The last gear in each of a toy robot's two wheel drives turns the axle. Depths are in mm outward from the robot's middle plane.

- Axle: 1.5 steel, starting at depth 3.9, with a knurl 1.54 across where this gear sits. The gear must not slip on it.
- Driving pinion: acetal, 10 teeth, module 0.3, 20°, shifted +0.4, centre 5.1 away, depth 3.5 to 5.55. The reduction is 2.4 to 1.
- Inboard, a larger gear sweeps across the axle's line up to depth 3.5.
- Outboard, the case's wall stands at depth 5.8, with the axle's 1.57 bearing in it. This gear also limits how far the axle can slide outward.
- The case leaves a radius of 4.0.
- Torque: 0.41 mN m running, 1.76 mN m at stall, at up to 171 rpm. Children also push the robot along by hand.
- Greased and enclosed. 400,000 a year.

An acetal pinion drives this gear, so it is nylon, PA6, to avoid a pair of like plastics. It is injection moulded, gated in the middle so that it fills evenly and stays round.

The ratio and the 5.1 mm centre give 24 teeth, shifted in by 0.4 to match the pinion. The face is 1.4 mm wide, all of it within the pinion's length. At stall the teeth carry 1.76/3.6 = 0.5 N, which is little for this width.

The gear starts flush with the axle's end at 3.9 mm, 0.4 mm clear of the larger gear. A 3.6 mm hub continues to 5.7 mm. It lengthens the grip on the axle to about 1.5 mm and meets the case after 0.1 mm of slide.

The bore is 1.46 mm, so it presses on by 0.04 mm over the plain axle and 0.08 mm over the knurl. The hub's end is chamfered inside.

The model, in CadQuery:

```python
"""Output gear."""

from math import acos, cos, degrees, pi, radians, sin, tan
import cadquery as cq

MODULE, PRESSURE_ANGLE, SHIFT, BACKLASH = 0.3, 20, 0.4, 0.06
MOTOR_TEETH = 9
PINION_TEETH = 10
OUTPUT_TEETH = 24
AXLE_D = 1.5
AXLE_Y = 3.9
FACE = 1.4
END_PLAY = 0.1
BAY_Y = 5.8


def toward(start, length, angle):
    return start[0] + length * cos(radians(angle)), start[1] + length * sin(radians(angle))


def tip_radius(teeth):
    """Pinions are shifted out and their tips shortened, the motor's most; wheels are shifted in."""
    addendum = {MOTOR_TEETH: SHIFT + 0.85, PINION_TEETH: SHIFT + 0.95}.get(teeth, 1 - SHIFT)
    return MODULE * (teeth / 2 + addendum)


def gear_outline(teeth, z):
    """Involute teeth, the first on +X."""
    shift, pressure = SHIFT if teeth < 17 else -SHIFT, radians(PRESSURE_ANGLE)
    pitch, tip = MODULE * teeth / 2, tip_radius(teeth)
    base, root = pitch * cos(pressure), pitch - MODULE * (1.25 - shift)
    involute = lambda angle: tan(angle) - angle
    thickness = MODULE * (pi / 2 + 2 * shift * tan(pressure)) - BACKLASH / 2
    half = lambda r: degrees(thickness / 2 / pitch + involute(pressure) - involute(acos(min(base / r, 1))))
    low = max(base, root)
    middle = low + 0.45 * (tip - low)

    def at(k, r, way):
        return toward((0, 0), r, 360 * k / teeth + way * half(r))

    outline = cq.Workplane("XY", origin=(0, 0, z)).moveTo(*at(0, root, -1))
    for k in range(teeth):
        if k > 0:
            outline = outline.lineTo(*at(k, root, -1))
        if root < low:
            outline = outline.lineTo(*at(k, low, -1))
        outline = (
            outline.threePointArc(at(k, middle, -1), at(k, tip, -1))
            .lineTo(*at(k, tip, 1))
            .threePointArc(at(k, middle, 1), at(k, low, 1))
        )
        if root < low:
            outline = outline.lineTo(*at(k, root, 1))
    return outline.close()


bore = AXLE_D / 2 - 0.02
gear = gear_outline(OUTPUT_TEETH, AXLE_Y).extrude(FACE)
hub = cq.Workplane("XY", origin=(0, 0, AXLE_Y)).circle(3.6 / 2).extrude(BAY_Y - END_PLAY - AXLE_Y)
axle_hole = (
    cq.Workplane("XZ")
    .polyline([(0, 0), (bore, 0), (bore, BAY_Y - 0.3), (bore + 0.3, BAY_Y), (0, BAY_Y)])
    .close()
    .revolve(360, (0, 0, 0), (0, 1, 0))
)

result = gear.union(hub).cut(axle_hole)
```
